Two fingers of a prosthetic hand hinge on one line in the palm. This part is the hinge pin for both.
- Datum: the first finger's mid-plane, positive toward the open side. The second finger's is at -22 mm.
- Each finger has a tongue 6.6 mm wide, bored 6.4 mm, in a 7.2 mm gap of the palm.
- The palm's bore is 6.2 mm, open at +8 mm and closed at -29 mm. Local pockets may be cut in its wall.
- Load: 25 N backwards on a fingertip 90 mm away, against a stop 6.8 mm from the axis. That puts about 350 N on the pin at a tongue, square to the back of the hand.
- Fingers swing 90° at every grip.
- It must not creep out under 20 N along its axis, yet a clinic must be able to remove it from the open side with hand tools.
- Sweat and rinsing. 100 a year.

With one end closed, the pin has to lock and release at its head. It is 6 mm in diameter and 36.5 mm long, printed lying in nylon 12, so the layers run along it.

A leaf 0.8 mm thick and 8.5 mm long carries a barb that catches 0.5 mm in a pocket of the palm. Pressing it in by up to 0.6 mm strains it 3 x 0.8 x 0.6 / (2 x 8.5²), about 1 %. With 0.4 mm still caught over its 2 mm width, 20 N are 25 MPa. The leaf lies 0.2 mm under the skin, so the first finger's tongue runs on the shoulders beside it and can't press it in.

A key on the head sets the leaf toward the rear. Its slots then lie near the neutral axis of the main load, and bending is about 30 MPa with supports 1.5 mm inside the palm's walls.

For removal a wire holds the barb in through a groove in the palm, and a screw in the head's M2 hole draws the pin.

The part in build123d (millimetres):

```python
"""Twin pin."""

from collections import namedtuple
from build123d import *

PIN_PLAY = 0.2  # a bore that holds its pin
BARB = 0.5  # a snap's catch
LEAD_IN = 0.3
GROOVE = 2.2
Hinge = namedtuple("Hinge", "over flex ear rim hub tongue reach pin head blind inlet outlet elastic waist", defaults=[0])
JOINT_PIN = (6, 7.7, 6.8)
KNUCKLE = Hinge(0, 90, 6.5, 7.3, 5, 6.6, 8.7, *JOINT_PIN, (-9.9, -9.9), (9.9, -9.9), 6)
BARB_AT, BARB_LENGTH = 2.7, 1.7  # from a pin's head; the ramp ends short of the tongue
LEAF, LEAF_WIDTH, LEAF_LENGTH, LEAF_GAP = 0.8, 2, 8.5, 0.7  # a pin's snap leaf, strained 1 % going in or out
LEAF_SUNK, LEAF_SLOT = 0.2, 0.5  # the leaf lies under the pin's skin between two slots, so the tongue bears on the shoulders beside it and can't press the barb in
KEY, KEY_WIDTH, KEY_LENGTH = 1, 2, 1  # the key on a pin's head
DRAW_DRILL = 1.6
DRAW_DRILL_DEPTH = 3.5
DRAW_OFF = 0.7
WAIST_CROWN = 4  # radius of the floor of a notch, which this pin doesn't have
Finger = namedtuple("Finger", "at splay first second pose aside skew", defaults=[0, 0])
FINGERS = {
    "index": Finger((83, 47, 9), 0, 29, 37, (11, 61, 24)),
    "middle": Finger((83, 25, 9), 0, 31, 37, (44, -6, 12)),
    "ring": Finger((83, 1, 4), -1, 26, 32, (84, 82, 42), 2.5, -10),
    "little": Finger((73, -22, -6), -3, 23, 32, (82, 103, 32)),
}
TWIN = KNUCKLE._replace(blind=KNUCKLE.blind + FINGERS["index"].at[1] - FINGERS["middle"].at[1])  # one pin for two knuckles


def rod(a, b, diameter):
    a, b = Vector(a), Vector(b)
    return Solid.make_cylinder(diameter / 2, (b - a).length, Plane(a, z_dir=b - a))


def across(y0, y1, diameter):
    return rod((0, y0, 0), (0, y1, 0), diameter)


def draw_hole(h, depth=0):
    """A point on the axis of the tapped hole in a pin's head"""
    return -DRAW_OFF, h.head - depth, 0


h = TWIN
notched = False

r, barb, catch = h.pin / 2, (h.pin + PIN_PLAY) / 2 + BARB, h.head - BARB_AT
nose, root, back = catch - BARB_LENGTH, catch - LEAF_LENGTH, r - LEAF_SUNK
gap = back - LEAF - LEAF_GAP / 2
with BuildPart() as hook:
    with BuildSketch():
        Polygon((back - LEAF, nose), (r - 0.4, nose), (barb + 0.1, catch - 0.3), (barb + 0.1, catch), (back - LEAF, catch), align=None)
    extrude(amount=LEAF_WIDTH / 2, both=True)
    add(Pos(BARB, 0, 0) * across(root, h.head, h.pin + PIN_PLAY), mode=Mode.INTERSECT)
with BuildPart() as relief:
    with BuildSketch():
        Polygon((back, root), (r + LEAF_SUNK, root - LEAF_GAP), (r + LEAF_SUNK, catch), (back, catch), align=None)
    revolve(axis=Axis.Y)
    Box(h.pin, 2 * h.head, LEAF_WIDTH, align=(Align.MIN, Align.CENTER, Align.CENTER), mode=Mode.INTERSECT)
with BuildPart() as pin:
    with BuildSketch():
        Polygon((0, -h.blind), (r - LEAD_IN, -h.blind), (r, LEAD_IN - h.blind), (r, h.head - LEAD_IN), (r - LEAD_IN, h.head), (0, h.head), align=None)
    revolve(axis=Axis.Y)
    with BuildSketch():
        with Locations((gap, (root + catch + LEAF_GAP) / 2)):
            SlotOverall(LEAF_LENGTH + LEAF_GAP, LEAF_GAP, rotation=90)
        with Locations((gap, catch)):
            Rectangle(h.pin, LEAF_GAP, align=(Align.MIN, Align.MIN))
    extrude(amount=LEAF_WIDTH / 2 + LEAF_SLOT, both=True, mode=Mode.SUBTRACT)
    with Locations(*((gap, root, side * (LEAF_WIDTH + LEAF_SLOT) / 2) for side in (-1, 1))):
        Box(h.pin, LEAF_LENGTH, LEAF_SLOT, align=(Align.MIN, Align.MIN, Align.CENTER), mode=Mode.SUBTRACT)
    add(relief.part, mode=Mode.SUBTRACT)
    add(hook.part)
    with BuildSketch():
        Polygon((0, h.head), (r + KEY, h.head), (r + KEY, h.head - KEY_LENGTH + LEAD_IN), (r + KEY - LEAD_IN, h.head - KEY_LENGTH), (0, h.head - KEY_LENGTH), align=None)
    extrude(amount=KEY_WIDTH / 2, both=True)
    add(rod(draw_hole(h), draw_hole(h, DRAW_DRILL_DEPTH), DRAW_DRILL), mode=Mode.SUBTRACT)
    if notched:  # not cut on this pin
        with BuildSketch(Plane.XZ):
            Rectangle(h.pin + 1, h.pin, align=(Align.CENTER, Align.MIN))
            with Locations((0, h.waist - WAIST_CROWN)):
                Circle(WAIST_CROWN, mode=Mode.SUBTRACT)
        extrude(amount=GROOVE / 2, both=True, mode=Mode.SUBTRACT)

result = pin.part
```
